Two stages share one carriage, but their belts differ. I want one clamp that holds either end of either belt: 1,600 a year. Set y from the centreline and z from the underside of the low rail.

One belt lies flat, teeth down, 12 mm wide and centred. Its back touches a carriage roof at z 20.7, in a way 12.4 mm wide. The other stands on edge from z 6.5 to 15.5, teeth towards the middle, pitch line at y -10.35. Both are HTD 5M: round teeth of 3.05 mm at 5 mm pitch, on a 1.72 mm band. Each end must hold 200 N.

The clamp hangs under a roof at z 20, in a way 30 mm wide, from two M4 x 6 screws. These stand 12.5 mm apart at y -9.5 and reach down to z 15.8. There are 50 mm of length for each clamp. Below, the rail's channel is 30.8 mm wide down to z 8.6, then narrows to a trough that is at least 23.4 mm wide down to z 4.5, and M6 screw heads stand in its middle, 10.5 mm across, up to z 7.8. One clamp of each pair slides to tension its belt and must offer a hold for a pin.

Eight teeth share the 200 N, 25 N each, and fit in a length of 42 mm. The fine ribs between the tooth grooves call for 7075-T6, milled and left bare.

The flat belt lies on top. Its bed is at z 19.1, so the gap to the roof is 1.6 mm for a band of 1.72 mm. The screws draw the clamp up and squeeze the belt. The belt on edge goes into a slit from below, 1.4 mm wide, which pinches its back by 0.3 mm. A keel carries the tooth grooves down to z 6.5, so that four of the eight teeth bear over their whole 9 mm. Above z 13.5 the 3.3 mm drill for the M4 threads cuts away two ribs and widens the two end grooves, which leaves the other four teeth 7 mm. There 25 N shears a tooth with 25 / (3.05 x 7) = 1.2 MPa, well within the rubber's strength. The keel stops at y -6 and clears the M6 heads by 0.75 mm.

Four M4 threads, 5 and 17.5 mm either side of the middle, let the clamp serve either end. The screws stop just above the slit. A 3 mm hole between each pair takes the tensioning pin. The slit is sawn last, after the grooves.

The part in build123d (millimetres):

```python
"""Belt clamp. The same from either end, so that it serves both ends of both belts.
With its screws half a turn loose the tensioning clamp slides freely and keeps the belt's teeth. A spring balance pulls it at 40 N, by a pin
in the hole between the screws, while they are tightened; the free run then sounds 57 Hz on the low stage and 48 Hz on the tall."""

from build123d import *

PITCH = {3: 0.5, 4: 0.7, 5: 0.8, 6: 1.0}
TAP_DRILL = {3: 2.5, 4: 3.3, 5: 4.2, 6: 5.0}
DRILL_POINT = 0.3  # height of a drill's point over its diameter
BELT_PITCH = 5
LOW_BELT_W = 9
LOW_BELT_Z = 11
CLAMP_WAY_Z = 20
BELT_WAY_W = 12.4
CLAMP_L, CLAMP_SIDES, CLAMP_BOTTOM, CLAMP_EDGE = 42, (-14, 6.5), 9, 1
CLAMP_HOLES = (5, 17.5)
CLAMP_TEETH = 8
CLAMP_THREAD = 5.4
PULL_HOLE = (3, 3.4)  # between the screws, for the pin that tensions the belt
KEEL_Y, KEEL_Z = -6, LOW_BELT_Z - LOW_BELT_W / 2  # carries the slit's teeth over the belt's whole width, beside the rail's M6 heads
CLAMP_SCREW_Y = -9.5
CLAMP_GROOVE_D, CLAMP_BED_Z, TOP_GROOVE_DEPTH, TOP_GROOVE_END = 3, 19.1, 2.2, -5
CLAMP_SLIT_Y, CLAMP_SLIT_W, CLAMP_SLIT_TOP, SLIT_GROOVE_Y = -10.65, 1.4, 15.6, -9.25
CLAMP_GROOVES = [(k - (CLAMP_TEETH - 1) / 2) * BELT_PITCH for k in range(CLAMP_TEETH)]
DOWN = (Align.CENTER, Align.CENTER, Align.MAX)
UP = (Align.CENTER, Align.CENTER, Align.MIN)


def bore(d, depth, lead_in=0):
    Cylinder(d / 2, depth, align=DOWN, mode=Mode.SUBTRACT)
    if lead_in:
        Cone(d / 2, d / 2 + lead_in, lead_in, align=DOWN, mode=Mode.SUBTRACT)


def drilled(d, depth):
    bore(d, depth)
    with Locations((0, 0, -depth)):
        Cone(0, d / 2, DRILL_POINT * d, align=DOWN, mode=Mode.SUBTRACT)


def drill_depth(size, thread):
    return thread + 1.6 * PITCH[size]


def tapped(size, thread):
    bore(size, thread)
    drilled(TAP_DRILL[size], drill_depth(size, thread))


def outline(corners, plane=Plane.XY):
    """A sketch through corners (u, v) or (u, v, radius)."""
    with BuildSketch(plane) as sketch:
        area = sum(a[0] * b[1] - a[1] * b[0] for a, b in zip(corners, corners[1:] + corners[:1]))
        Polygon(*[c[:2] for c in corners[::1 if area > 0 else -1]], align=None)
        for u, v, radius in (c for c in corners if len(c) > 2):
            fillet(sketch.vertices().sort_by_distance((u, v, 0))[0], radius)
    return sketch.sketch


CLAMP_TAPPED = [(side * h, CLAMP_SCREW_Y) for side in (-1, 1) for h in CLAMP_HOLES]
PULL_HOLES = [(side * sum(CLAMP_HOLES) / 2, CLAMP_SCREW_Y) for side in (-1, 1)]

near, far = CLAMP_SIDES
ball_z = CLAMP_BED_Z - TOP_GROOVE_DEPTH + CLAMP_GROOVE_D / 2
with BuildPart() as clamp:
    bed = [(far, CLAMP_BED_Z), (-BELT_WAY_W / 2, CLAMP_BED_Z), (-BELT_WAY_W / 2, CLAMP_WAY_Z)]
    keel = [(CLAMP_SLIT_Y, CLAMP_BOTTOM), (CLAMP_SLIT_Y, KEEL_Z), (KEEL_Y, KEEL_Z), (KEEL_Y, CLAMP_BOTTOM)]
    section = [(near, CLAMP_BOTTOM), *keel, (far, CLAMP_BOTTOM), *bed, (near + CLAMP_EDGE, CLAMP_WAY_Z), (near, CLAMP_WAY_Z - CLAMP_EDGE)]
    extrude(outline(section, Plane.YZ), CLAMP_L / 2, both=True)
    # The slit is 0.3 narrower than the low belt's back and pinches it; the pull acts in the middle of its teeth
    with BuildSketch():
        with Locations((0, CLAMP_SLIT_Y)):
            Rectangle(CLAMP_L, CLAMP_SLIT_W)
        with Locations(*[(x, SLIT_GROOVE_Y) for x in CLAMP_GROOVES]):
            Circle(CLAMP_GROOVE_D / 2)
    extrude(amount=CLAMP_SLIT_TOP, mode=Mode.SUBTRACT)
    # The screws draw these grooves up, and squeeze the tall belt against the carriage's roof
    with BuildSketch(Plane.XZ.offset(-TOP_GROOVE_END)):
        with Locations(*[(x, ball_z + TOP_GROOVE_DEPTH / 2) for x in CLAMP_GROOVES]):
            SlotCenterToCenter(TOP_GROOVE_DEPTH, CLAMP_GROOVE_D, rotation=90)
    extrude(amount=TOP_GROOVE_END - far, mode=Mode.SUBTRACT)
    with Locations(*[(x, TOP_GROOVE_END, ball_z) for x in CLAMP_GROOVES]):
        Cylinder(CLAMP_GROOVE_D / 2, TOP_GROOVE_DEPTH, align=UP, mode=Mode.SUBTRACT)
        Sphere(CLAMP_GROOVE_D / 2, mode=Mode.SUBTRACT)
    with Locations(*[(x, y, CLAMP_WAY_Z) for x, y in CLAMP_TAPPED]):
        tapped(4, CLAMP_THREAD)
    with Locations(*[(x, y, CLAMP_WAY_Z) for x, y in PULL_HOLES]):
        bore(*PULL_HOLE)

result = clamp.part
```
